- Job: the long edge member under the deck of a 6.8 t cart. It ties the ends of the cross plates together and takes the lifting lugs.
- Datum: deck underside, and the cart's mid-length. The deck lies on top of the member.
- Its outer face is 30 mm inside the deck's edge. The cross plates end 75 mm further in.
- At both ends it meets end members with an outline of 75 × 125 mm, whose outer faces are 5040 mm apart.
- Covers start 125 mm below the deck.
- Four lugs stand on the outer face, at 540 and 1640 mm either side of the middle. In a badly slung lift two lugs carry the whole cart: 33 kN each, upward, 52 mm out from the face.
- Welded all round, then painted; used indoors. 60 a year.

The lugs decide the section. A pull of 33 kN acts 89.5 mm from the member's middle, so it twists with 2.95 kN m. In a closed 75 × 125 × 8 mm tube that makes about 24 MPa, even if deck and cross plates give no help. An open channel of the same outline and wall would see over 500 MPa.

So it is stock rectangular tube in S235, sawn to 5040 mm. Both ends are mitred at 45°, so the corner with the end member closes without a cap and the outer faces run on.

While its ends are welded, hot air has to get out of the tube. One 8 mm vent does that, drilled through the inner wall 300 mm from one end, where it can't be seen from outside. Sawing and one drilled hole are all the work it needs.

The part in CadQuery (millimetres):

```python
"""Side band. It lies along z, with +x toward its outer face and +y up.

The origin is the tube's middle at mid-length, 62.5 below the deck's underside.
"""

import cadquery as cq

DECK_L = 5200
BAND_W, BAND_H, BAND_WALL, BAND_R = 75, 125, 8, 6
BAND_Y = DECK_L / 2 - 80
VENT_D, VENT_AT = 8, 300
half_length = BAND_Y

bore = cq.Workplane("XY").box(BAND_W - 2 * BAND_WALL, BAND_H - 2 * BAND_WALL, 2 * half_length)
tube = (
    cq.Workplane("XY")
    .box(BAND_W, BAND_H, 2 * half_length)
    .edges("|Z")
    .fillet(BAND_R)
    .cut(bore)
)

mitres = (
    cq.Workplane("XZ")
    .polyline([
        (BAND_W / 2, half_length),
        (-BAND_W / 2, half_length - BAND_W),
        (-BAND_W / 2, BAND_W - half_length),
        (BAND_W / 2, -half_length),
    ])
    .close()
    .extrude(BAND_H, both=True)
)

vent = (
    cq.Workplane("YZ")
    .center(0, half_length - VENT_AT)
    .circle(VENT_D / 2)
    .extrude(-BAND_W)
)

result = tube.intersect(mitres).cut(vent)
```
